Four of these hang a sliding fork frame on a forklift's carriage, so 1200 are needed a year. Each is fixed to the flat rear face of a fork bar and holds a greased bronze pad that slides on the carriage's rail. The pad is a channel 23 mm wide and 16 mm deep; its near flank lies 10 mm behind the bar's face, and ears at its ends stand 140.4 mm apart. From the pad's back, the bar's face reaches 36 mm one way and 44 mm the other, towards the pad's open side. Carriage plates pass 51 mm behind the face. On the upper two, the pad pushes away from the bar with 16 kN, 11 mm below its back, and up with 8 kN. Grease must reach the pad's middle.

The pad will wear, so it should change by hand: the slot is 23.2 mm wide and 16 mm deep, 0.2 mm wider than the pad. The hook is 140 mm long and fits between the pad's ears, which then take the sliding drag without screws.

I saw it from S355 flat bar, mill the slot and weld it to the bar all round. It is 60 mm high, 26 above the pad's back and 34 below, so the weld lies on both sides of the pull. That leaves 10 mm of the bar's face at each edge for the fillet.

Depth is tight, so the hook stops at 50 mm and its outer lip is 16.8 mm thick. 16 kN at 11 mm bends the lip by 176 N m, or 27 MPa over its length. The roof is 26 mm thick, and an M6 hole through it takes a grease nipple over the pad's middle.

The model, in CadQuery:

```python
"""Hook. Welded on all round at y = 0, above and below the line of its pull; the roof of its slot, at z = 0, lies on the pad."""

import cadquery as cq

HOOK_W = 140
HOOK_D = 50
HOOK_H = 60
HOOK_ROOF = 26
HOOK_LEG = 10
HOOK_SLOT = (23, 16)
PAD_PLAY = 0.2
GREASE_Y = -HOOK_LEG - HOOK_SLOT[0] / 2
PAD_SEAT_W = HOOK_SLOT[0] + PAD_PLAY  # a pad goes into its hook, and out again, by hand


w, deep, low = PAD_SEAT_W, HOOK_SLOT[1], HOOK_ROOF - HOOK_H
hook = (
    cq.Workplane("YZ")
    .polyline([
        (0, low),
        (0, HOOK_ROOF),
        (-HOOK_D, HOOK_ROOF),
        (-HOOK_D, -deep),
        (-HOOK_LEG - w, -deep),
        (-HOOK_LEG - w, 0),
        (-HOOK_LEG, 0),
        (-HOOK_LEG, low),
    ])
    .close()
    .extrude(HOOK_W / 2, both=True)
)
grease_hole = cq.Workplane("XY").center(0, GREASE_Y).circle(6 / 2).extrude(HOOK_ROOF)

result = hook.cut(grease_hole)
```
